Inside a robot arm, the cable bundle is tied down on each side of a moving joint so that only the free length between flexes. This part is one such anchor. It serves at five places per robot, 1,500 a year.

- Mounting face: flat metal, cast or machined, with two M3 threads 10 mm apart.
- The bundle runs parallel to the line through the threads, or slopes up to 20° from it, toward or away from the face. Its centre is 22 mm above the face. At one place the anchor is screwed on top of a shelf and reaches down past its edge: there the centre is 20.5 mm below the face.
- It is up to 13.5 mm thick, held by an ordinary cable tie, and may lie on either side of the anchor.
- Pull from the moving cable: up to 30 N in any direction.
- Some anchors hang upside down. Screws must be reached from above with the cable absent.
- Indoors, dry. No edge may cut the tie.

Five places share one shape, so it has to be cheap and usable from both sides. A strip of 1.5 mm DC01, cut by laser, bent once, tumbled and zinc plated, does that.

The foot is 17 mm long and 20 mm wide, with two 3.4 mm holes set 11.5 mm from the heel, clear of the bend. The leg is 25 mm high. An 8 x 3 mm slot leaves a 6 mm strip above it, from 19 to 25 mm. The tie goes through the slot and over the top, so it sits at the cable's height of 22 mm.

At 30 N the leg's root sees 30 x 20.5 / (20 x 1.5² / 6) = 82 MPa, below the steel's yield of at least 140. Tumbling takes the burr off the slot, which would otherwise saw through the tie.

The part in CadQuery (millimetres):

```python
"""Cable bracket."""

import cadquery as cq

CLEAR = {3: 3.4, 4: 4.5, 5: 5.5, 6: 6.6, 8: 9, 10: 11}  # ISO 273, medium

SHEET_T = 1.5
BRACKET_W, BRACKET_FOOT, BRACKET_TIE = 20, 17, 22  # width, foot, height of the cable's centre
BRACKET_SCREW_Y = 11.5
BRACKET_SCREWS = [(x, BRACKET_SCREW_Y) for x in (-5, 5)]
BRACKET_SLOT = (8, 3)


def angle_section(plane, foot, leg):
    """A sheet bent once, with its outer corner at the origin."""
    return (
        cq.Workplane(plane)
        .moveTo(2 * SHEET_T, 0)
        .lineTo(foot, 0)
        .lineTo(foot, SHEET_T)
        .lineTo(2 * SHEET_T, SHEET_T)
        .tangentArcPoint((SHEET_T, 2 * SHEET_T), relative=False)
        .lineTo(SHEET_T, leg)
        .lineTo(0, leg)
        .lineTo(0, 2 * SHEET_T)
        .tangentArcPoint((2 * SHEET_T, 0), relative=False)
        .close()
    )


slot = (
    cq.Workplane("XZ", origin=(0, 0, BRACKET_TIE - 3 - BRACKET_SLOT[1] / 2))
    .rect(*BRACKET_SLOT)
    .extrude(-SHEET_T)
    .edges("|Y")
    .fillet(1)
)
screw_holes = cq.Workplane("XY").pushPoints(BRACKET_SCREWS).circle(CLEAR[3] / 2).extrude(SHEET_T)

bracket = (
    angle_section("YZ", BRACKET_FOOT, BRACKET_TIE + 3)
    .extrude(BRACKET_W / 2, both=True)
    .cut(slot)
    .cut(screw_holes)
)

result = bracket
```
